- Keeps a motor coil's wire off the steel of its slot. Supply 480 V AC; winding up to 155 °C.
- Slot outline, as radius along its centre line and distance to each side: mouth edge (31.0, 1.25), shoulder (32.4, 4.8), root (42.0, 7.4), bottom (44.0, 0). Shoulder, root and bottom corners are rounded to 1 mm.
- The steel stack is 124 mm long. At each end a plastic saddle covers the tooth and stands 3 mm high, flush with the tooth's sides to 0.05 mm.
- A needle 2 mm wide passes in and out through the mouth while it winds, and must not catch.
- The liner goes in endwise before winding. Coils and resin then trap it.
- 36,000 a year.

The slot has the same section all the way through, so the liner is an extrusion cut to length. PPSU keeps its shape at 155 °C, and a 0.5 mm wall insulates without taking much room from the copper.

The outer face follows the slot, including its 1 mm corners. Past each shoulder a 3.3 mm lip runs under the tooth tip and stops about 0.5 mm short of the mouth edge. Some 3 mm stays open between the two lips, so the 2 mm needle does not catch them.

At 127 mm it stands 1.5 mm out of the stack at each end. There it overlaps the sides of the saddles, so no bare steel edge faces the wire where the two insulators meet.

The model, in build123d:

```python
"""Slot liner."""

import math
from functools import cache
from build123d import *

STACKS = 4
STACK_L = 31
CORE_L = STACKS * STACK_L
TEETH, TOOTH_W, TOOTH_NECK, YOKE_R, TIP_R, SLOT_MOUTH = 12, 7.5, 32.5, 42.5, 31, 2.5
HALF_PITCH = 180 / TEETH
LINER_T, LINER_PROUD, LINER_LIP = 0.5, 1.5, 3.3
SLOT_R = 2 * LINER_T


def turned(point, degrees):
    v = Vector(point).rotate(Axis.Z, degrees)
    return v.X, v.Y


def slot_side():
    """One side of a slot that lies along x, from its mouth to the middle of its bottom."""
    return [(TIP_R, -SLOT_MOUTH / 2), turned((TOOTH_NECK, TOOTH_W / 2), -HALF_PITCH), turned((YOKE_R, TOOTH_W / 2), -HALF_PITCH), (YOKE_R / math.cos(math.radians(HALF_PITCH)), 0)]


def liner_path():
    """The corners of the slot liner's outer face, from lip to lip."""
    tip, neck, root, bottom = map(Vector, slot_side())
    lip = neck + (tip - neck).normalized() * LINER_LIP
    side = [(p.X, p.Y) for p in (lip, neck, root)]
    return [*side, (bottom.X, 0), *[(x, -y) for x, y in reversed(side)]]


def liner_section():
    with BuildSketch() as section:
        with BuildLine():
            FilletPolyline(liner_path(), radius=SLOT_R)
            offset(amount=LINER_T, side=Side.LEFT)
        make_face()
    return section.sketch


@cache
def make_slot_liner():
    with BuildPart() as liner:
        extrude(Plane.XY.offset(-LINER_PROUD) * liner_section(), CORE_L + 2 * LINER_PROUD, dir=(0, 0, 1))
    return liner.part


result = make_slot_liner()
```
